Design the output flange of a small robot's last axis. Labs will bolt their own tools to it again and again.
- Tool side: ISO 9409-1-31.5-4-M5, so a 40 mm face, a 20 H7 recess, four M5 on 31.5 mm and a 5 mm pin hole on the same circle. Tool spigots go in up to 3.5 mm.
- Drive side, 12 mm behind the tool face: a reducer output 24 mm across, with four M3 threads on 14 mm and two 3 mm dowels on the same circle, midway between screws.
- The wrist's nose ends 14 mm behind the tool face, with a 51 mm mouth around the reducer that should be shaded from drips. In this mouth the reducer's case, 36 mm across, stands still 15 mm behind the tool face.
- Load: 2 kg of tool and work, 5 N m about the axis and 9 N m of tilt at peak.
- A mark must show the axis's zero. It then faces a spot on the wrist's nose, which lies a quarter turn from the dowels.
- 50 a year.

Tools will be changed often, so the M5 threads and the pin hole must not wear: stainless steel 303, which also turns and taps well. It is turned from both sides, and the holes are then drilled, reamed and tapped on the mill.

The recess is 7 mm deep. M3 heads stand 3 mm high on its floor, which leaves 0.5 mm under a 3.5 mm spigot. A 5 mm web remains below the heads. On the back, a 1.5 mm deep register centres the part on the 24 mm output.

The screws carry the torque by clamping. The dowel holes are 3.05 mm, so both pins enter at once and only set the angle or take a crash. A 50 mm rim, 3 mm thick, runs 0.5 mm in front of the wrist and shades all but the outer 0.5 mm of its mouth. A small drilled spot on the edge marks zero.

The four M5 threads and the 5 mm pin hole are blind. Right through, they would open into that mouth: drips would get in there when no tool is on, and a tool screw that goes in more than 15 mm would jam against the reducer's fixed case. The threads are 9 mm deep in holes drilled 11.4 mm, which leaves 1.3 mm of metal beyond the drill's point, and the pin hole is reamed 9 mm deep. Tool screws may go in up to 9 mm; a longer one bottoms before it clamps the tool.

The model, in CadQuery:

```python
"""Tool flange."""

import math
import cadquery as cq

FLANGE_D, FLANGE_PCD, FLANGE_RECESS = 40, 31.5, 20  # ISO 9409-1-31.5-4-M5
OUT, OUT_PCD, PIN_D = 24, 14, 3
DOWEL_PLAY = 0.05
INDEX_SPOT = (2, 0.8)
PITCH = 0.8
CLEAR = 3.4
POINT, REAM_ROOM = math.tan(math.radians(20)), 0.8  # 140 degree drill point, and the drilled depth under a reamer


def blind_hole(d, depth, drill_d, drill_depth):
    """A tapped or reamed hole down from the origin, with its drilled end."""
    return (
        cq.Workplane("XZ")
        .polyline([
            (0, 0.3),
            (d / 2, 0.3),
            (d / 2, -depth),
            (drill_d / 2, -depth),
            (drill_d / 2, -drill_depth),
            (0, -drill_depth - drill_d / 2 * POINT),
        ])
        .close()
        .revolve(360, (0, 0), (0, 1))
    )


r = OUT / 2 + 0.02
recess = FLANGE_RECESS / 2 + 0.005
flange = (
    cq.Workplane("XZ")
    .polyline([
        (0, -12),
        (r, -12),
        (r, -13.2), (r + 0.3, -13.5),
        (24.7, -13.5), (25, -13.2),
        (25, -10.8), (24.7, -10.5),
        (FLANGE_D / 2, -10.5),
        (FLANGE_D / 2, -0.5), (FLANGE_D / 2 - 0.5, 0),
        (recess + 0.5, 0), (recess, -0.5),
        (recess, -7),
        (0, -7),
    ])
    .close()
    .revolve(360, (0, 0), (0, 1))
)

# the screws clamp it, the two dowels clock it and take a crash
recess_floor = cq.Workplane("XY", origin=(0, 0, -7))
flange = flange.copyWorkplane(recess_floor).polarArray(OUT_PCD / 2, 45, 360, 4).hole(CLEAR)
flange = flange.copyWorkplane(recess_floor).polarArray(OUT_PCD / 2, 90, 360, 2).hole(PIN_D + DOWEL_PLAY)

# the tool's are blind, so that neither drips nor long screws reach the reducer
tap = blind_hole(5, 9, 5 - PITCH, 9 + 3 * PITCH).translate((FLANGE_PCD / 2, 0, 0))
for angle in (45, 135, 225, 315):
    flange = flange.cut(tap.rotate((0, 0, 0), (0, 0, 1), angle))
flange = flange.cut(blind_hole(5, 9, 4.8, 9 + REAM_ROOM).translate((FLANGE_PCD / 2, 0, 0)))

# index spot on the rim
spot_d, spot_depth = INDEX_SPOT
index = (
    cq.Workplane("XZ", origin=(FLANGE_D / 2, 0, -7))
    .polyline([
        (0.3, 0),
        (0.3, spot_d / 2),
        (-spot_depth, spot_d / 2),
        (-spot_depth - spot_d / 2 * POINT, 0),
    ])
    .close()
    .revolve(360, (0, 0), (1, 0))
)

result = flange.cut(index)
```
